The head of a rotary evaporator rises 150 mm on a carriage with four ball bushings for 16 mm shafts, two on each of two upright rods; design the rod, of which 6,000 a year are needed. Measured up from the floor of its seat in the base, the seat is 12 mm deep with a 16.02 mm bore, the bushings run between 90 and 423 mm, and a steel plate with a 16.03 mm hole lies from 488 to 491 mm, with 10 mm free above it; the seat's floor is 4 mm thick and can be reached from below. Filled glass of 60 N hangs 147 mm in front of the rods and the bushings' centres are 153 mm apart, so the glass alone presses each bushing fore and aft with 60 x 147 / 153 / 2 = 29 N, in air that may carry water and solvent vapour.

Balls press on the rod at small spots and would groove soft steel, so I take hardened shaft steel, sold ground to 16 mm, and saw it to length. Hard chrome protects it from damp.

Strength is no issue. Under the glass, the two bushings bend a rod with at most 29 x 153 = 4,440 Nmm, and 4,440 / (π x 16³ / 32) gives 11 MPa.

The rod is 493 mm long, so it ends 2 mm above the plate. Its 0.5 mm end chamfer then lies clear of the hole, and the plate's full 3 mm bears on the ground surface. The chamfers also lead the rod into the bushings when the carriage is lowered over it.

The lower end has an M6 thread, 15 mm deep, for a screw from under the base that pulls the rod onto its seat. The upper end stays plain: the plate only has to hold it sideways, and small differences in length do no harm.

CAD program (CadQuery, mm):

```python
"""Guide rod."""

import cadquery as cq

PITCH = {3: 0.5, 4: 0.7, 5: 0.8, 6: 1, 8: 1.25, 10: 1.5}
PLATE = 3
PLINTH_TOP = 38
COLUMN_TOP = 514
ROD_D = 16
ROD_SEAT = 12
ROD_CHAMFER = 0.5


def tapped(m, tap_depth):
    """A tapped hole with its drill point, up from the origin."""
    r = round(m - PITCH[m] + 0.01, 1) / 2
    depth = tap_depth + 3 * PITCH[m]
    corners = [(0, 0), (m / 2, 0), (m / 2, tap_depth), (r, tap_depth), (r, depth), (0, depth + 0.6 * r)]
    return cq.Workplane("XZ").polyline(corners).close().revolve(360, (0, 0), (0, 1))


COLUMN_L = COLUMN_TOP - PLINTH_TOP
ROD_L = ROD_SEAT + COLUMN_L + PLATE + 2

rod = (
    cq.Workplane("XY")
    .circle(ROD_D / 2)
    .extrude(ROD_L)
    .faces("|Z")
    .edges()
    .chamfer(ROD_CHAMFER)
    .cut(tapped(6, 15))
)

result = rod
```
